We need a sump for the bottom of a biosafety cabinet. It must catch a 5 litre spill from the chamber and its air ducts, and lead it to one drain.

Datum: the stand's top, the cabinet's rear face and its centre line. The back panel's inner face is 2.4 mm forward. The front plane starts 695 mm forward and leans back 7°; the casing's front folds, 1.2 mm thick, lie behind it. Stainless end plates, 1,092.6 mm apart, close both sides up to 87 mm high. Their feet carry the floor from below, 17 mm above the stand at the rear and 23 mm at the front. A stainless apron joins the front edge 88 mm up the slope. Window guides need an M4 fixing 535 mm either side, 48 mm up the slope. Five 4 mm blind rivets fix the sump to the back panel, 75 mm up and 250 mm apart, the middle one on the centre line.

The drain coupling is 300 mm right and 67 mm forward. It has a 21 mm shank and a 30 mm flange, 2 mm thick, on a gasket squeezed to 1.6 mm. The stainless chamber stands on the floor. Liquids include 70% ethanol. Yearly need: 1,000.

Infectious spills and ethanol call for a surface that can be wiped and welded without gaps, so I use 1.2 mm 304 stainless. The blank is laser cut, and a small tool forms the drain well. Two folds then raise the front and rear walls.

The sump spans the full 1,092.6 mm, so liquid from the side ducts lands in it too. Five litres over about 1.09 x 0.69 m averages 7 mm deep, against walls more than 60 mm high. The floor falls 6 mm to the rear wall, and the drain lies just in front of it.

The drain sits in a well 4 mm deep and 36 mm across its base. Flange and gasket together are 3.6 mm thick, so the drain's mouth lies 0.4 mm below the floor around it. On a flat floor the flange would stand 3.6 mm proud and hold liquid back. The well is wider than the flange, and the ring between them would hold 2 ml. So once the drain's nut is tight, neutral-cure silicone sealant fills the ring up to the flange's top. Even so, about 8 ml don't drain: they stay along the rear wall, where the floor is 0.4 mm lower than at the well's edge. A groove from there to the well would gain little, as so thin a film hardly runs along a level wall. The 8 ml must be wiped up with disinfectant after draining.

The front wall has two 5.4 mm holes for M4 self-clinching nuts. The rear wall has five 4.1 mm holes for the rivets.

CAD program (build123d, mm):

```python
"""Sump."""

from itertools import pairwise
from math import atan, cos, degrees, radians, tan
from build123d import *

THIN = 1.2
THICK = 2
CLINCH = {3: 4.2, 4: 5.4, 5: 6.4, 6: 8.7}  # holes for self-clinching nuts
BOND = 0.5  # gap for sealant between the stainless chamber and the coated casing
UNDER = (Align.CENTER, Align.CENTER, Align.MAX)
SIDES = (-1, 1)
WIDTH = 1100
DEPTH = 695
BASE = 630
SLOPE = 7
HALF = WIDTH / 2
LEAN = tan(radians(SLOPE))
BODY = Pos(0, 0, BASE)
FRONT = Location((0, -DEPTH, BASE), (90 - SLOPE, 0, 0))
RIVET_HOLE = 4.1
LEDGE_Z = 705
RIM_Z = 717
SUMP_X, SUMP_LOW, SUMP_FALL = HALF - THIN - BOND - THICK, 17, 6  # it reaches under the side ducts and falls to the rear
DRAIN_AT = (300, -65)
DRAIN_HOLE = 21.5
WELL_D = 36  # silicone sealant fills the ring that it leaves round the drain's flange
WELL_H = 4
WASHER_SET = 1.6
SILL = 88
GUIDE_L = 1198
JAMB_SCREW_X = 535
JAMB_SCREW_Y = (48, 800, GUIDE_L - 48)


def above(spot, height):
    return spot * Pos(0, 0, height)


def grid(spot, x, y, nx=2, ny=2):
    return [spot * Pos(x * (i - (nx - 1) / 2), y * (j - (ny - 1) / 2)) for i in range(nx) for j in range(ny)]


def at(place, *point):
    return list((place * Pos(*point)).position)


SUMP_FRONT = (SUMP_LOW + SUMP_FALL) * LEAN + THIN / cos(radians(SLOPE)) - DEPTH
FLOOR = BODY * Location((0, -2 * THIN, SUMP_LOW), (degrees(atan(SUMP_FALL / (SUMP_FRONT + 2 * THIN))), 0, 0))  # underside of the sump
WELL = FLOOR * Pos(*DRAIN_AT)
DRAIN = above(WELL, THIN + WASHER_SET - WELL_H)
REAR_RIVETS = grid(Location((0, -THIN, LEDGE_Z), (-90, 0, 0)), 250, 0, 5, 1)
JAMB_SCREWS = [FRONT * Pos(side * JAMB_SCREW_X, y) for side in SIDES for y in JAMB_SCREW_Y]


def section(t, *corners, radius=None):
    """Section of a folded strip, from the corners of its outer face, anticlockwise."""
    outer = [Vector(corner) for corner in corners]
    left = [(b - a).normalized().rotate(Axis.Z, 90) for a, b in pairwise(outer)]
    inner = [p + (u + v) * t / (1 + u.dot(v)) for p, u, v in zip(outer, left[:1] + left, left + left[-1:])]
    with BuildSketch() as strip:
        with BuildLine():
            for points, face in ((outer, 1), (inner, -1)):
                here = points[0]
                for corner, u, v in zip(points[1:], left, left[1:]):
                    turn = 1 if u.cross(v).Z > 0 else -1
                    r = turn * ((radius or t) + t / 2) + face * t / 2
                    centre = corner + (u + v) * r / (1 + u.dot(v))
                    if here != centre - u * r:
                        Line(here, centre - u * r)
                    here = RadiusArc(centre - u * r, centre - v * r, -r) @ 1
                Line(here, points[-1])
            for end in (0, -1):
                Line(outer[end], inner[end])
        make_face()
    return strip.sketch


def pierce(place, spots, d, depth=4):
    """Holes in the piece being built, which stands at place."""
    with Locations(*[place.inverse() * spot for spot in spots]):
        Cylinder(d / 2, 2 * depth, mode=Mode.SUBTRACT)


def trough():
    lip = at(BODY.inverse() * FRONT, 0, SILL, -THIN)[1:]
    with BuildPart() as part:
        with BuildSketch(Plane.YZ):
            add(section(THIN, lip, (SUMP_FRONT, SUMP_LOW + SUMP_FALL), (-2 * THIN, SUMP_LOW), (-2 * THIN, RIM_Z - BASE)))
        extrude(amount=SUMP_X, both=True)
        pierce(BODY, JAMB_SCREWS, CLINCH[4])
        pierce(BODY, REAR_RIVETS, RIVET_HOLE)
    return part.part


with BuildPart() as part:
    add(trough())
    for lift, mode in ((0, Mode.ADD), (THIN, Mode.SUBTRACT)):
        with Locations(BODY.inverse() * above(WELL, lift)):
            Cone(WELL_D / 2, WELL_D / 2 + WELL_H, WELL_H, align=UNDER, mode=mode)
    pierce(BODY, [DRAIN], DRAIN_HOLE)

result = part.part
```
